Five of these hang in a row under an aluminium oil distributor, each joining one 4 mm lubrication tube to the block.

Requirements:
- 100,000 a year.
- Screws into an Rp1/8 port: 5.5 mm of full thread, 8.7 mm deep in all, with only 2.1 mm of metal to the block's side faces. It must seal there with thread sealant.
- Ports are 15 mm apart, and a slim spanner must reach each part while its neighbours are in place.
- Takes an M8x1 tube nut, 3.8 mm in when finger tight and 0.75 mm more when tightened. The nut has a 60° cone in its tip.
- Between nut and part sits a brass ring, 6 mm outside, 5 long, with 45° cones at both ends. About 2 mm of tube must reach beyond it to a stop.
- Oil at 20 bar. The nut is tightened to 3 N m, with this part held.

The pitch settles the hexagon. At 10 mm across flats, neighbours keep at least 3.4 mm between corners; at 12 mm it would be 1.1. Ten also leaves 1 mm of brass outside the M8 thread. So it is turned from 10 mm hexagon bar in C360, in two chuckings.

The male end is a short R1/8 taper with 5.5 mm of thread, which wedges tight with sealant and needs no seat on the block. It goes about 4.9 mm in, so the hexagon stops 1.6 mm short of the block and never bottoms. A 1 mm relief lets the threading tool run out.

The socket is tapped 6 mm deep for a nut that ends 4.55 in. A 60° cone at its floor curls the ring's thin lip onto the tube. The 4.1 mm tube pocket ends 10.15 mm from the mouth, partly inside the male end, which keeps the hexagon to 8.5 mm. A 2.5 mm passage leaves the shoulder that stops the tube.

CAD program (build123d, mm):

```python
"""Outlet adapter."""

from math import radians, tan
from types import SimpleNamespace
from build123d import *

PORT_D = 9.728
TAPER, GAUGE_L = 1 / 16, 3
MALE_L, RELIEF_D, RELIEF_L = 6.5, 8.6, 1  # tight 4.9 in, 2 turns past the gauge plane
MALE_TIP_D = PORT_D - GAUGE_L * TAPER
MALE_END_D = MALE_TIP_D + (MALE_L - RELIEF_L) * TAPER
OUTLET = SimpleNamespace(tube=4, thread=8, flats=10, hex_l=8.5, gap=1.6, nut_flats=8, head=3, neck=6.4,
                         male_l=MALE_L, ferrule_d=6, ferrule_l=5, bore=2.5)  # M8x1
NUT_PITCH = 1
CROWN, CROWN_IN = 30, 0.1  # chamfer on a hexagon's corners; it starts this far inside the flats
LEAD, MOUTH = 0.7, 0.2  # chamfer at a male thread's start; countersink over a bore or female thread
NUT_IN, SOCKET_TAPPED, SOCKET_DEPTH, TUBE_BEYOND = 3.8, 6, 7.5, 2  # the crimp ends short of the bottoming tap's 2 pitches of lead
SOCKET_CONE = 60
FERRULE_LIP = 0.2
FERRULE_PLAY = 0.1
FERRULE_DEPTH = (NUT_IN + SOCKET_DEPTH) / 2  # its middle, from the socket's mouth


def lip_d(f):
    """Diameter at the ends of a ferrule."""
    return f.tube + FERRULE_PLAY + 2 * FERRULE_LIP


def cone_d(f):
    """Mouth of the cones in nut and adapter, which take the ferrule between them."""
    return lip_d(f) + (f.ferrule_l - SOCKET_DEPTH + NUT_IN) * tan(radians(SOCKET_CONE / 2))


def tube_depth(f):
    """From the socket's mouth to the shoulder that stops the tube."""
    return FERRULE_DEPTH + f.ferrule_l / 2 + TUBE_BEYOND


def crown(flats):
    """Inner radius, outer radius and height of the chamfer on a hexagon's corners."""
    inner, outer = flats / 2 - CROWN_IN, 0.6 * flats
    return inner, outer, (outer - inner) * tan(radians(CROWN))


def hexagon(flats, bottom, top):
    """Hexagon with its corners chamfered at both ends."""
    inner, outer, rise = crown(flats)
    with BuildPart() as part:
        with BuildSketch(Plane.XY.offset(bottom)):
            RegularPolygon(flats / 2, 6, major_radius=False)
        extrude(amount=top - bottom)
        with BuildSketch(Plane.XZ):
            Polygon((0, bottom), (inner, bottom), (outer, bottom + rise), (outer, top - rise), (inner, top), (0, top), align=None)
        revolve(axis=Axis.Z, mode=Mode.INTERSECT)
    return part.part


def adapter(f, *male_end):
    """Hexagon with a tube socket, standing on z = 0; the male end, given by its outline from the tip on, points down."""
    with BuildPart() as part:
        add(hexagon(f.flats, 0, f.hex_l))
        with BuildSketch(Plane.XZ):
            Polygon((0, -f.male_l), *male_end, (0, 0), align=None)
        revolve(axis=Axis.Z)
        with Locations((0, 0, f.hex_l)):  # thread, room for the ferrule, passage
            CounterSinkHole(f.thread / 2, (f.thread + MOUTH) / 2, SOCKET_TAPPED, 90)
            Hole((f.thread - NUT_PITCH) / 2, SOCKET_DEPTH)
            Hole(f.bore / 2, f.hex_l + f.male_l)
        with Locations((0, 0, f.hex_l - SOCKET_DEPTH)):  # ferrule's seat and tube pocket
            CounterSinkHole((f.tube + FERRULE_PLAY) / 2, cone_d(f) / 2, tube_depth(f) - SOCKET_DEPTH, SOCKET_CONE)
    return part.part


result = adapter(OUTLET, (MALE_TIP_D / 2 - LEAD, -MALE_L), ((MALE_TIP_D + LEAD * TAPER) / 2, LEAD - MALE_L), (MALE_END_D / 2, -RELIEF_L), (RELIEF_D / 2, -RELIEF_L), (RELIEF_D / 2, 0))
```
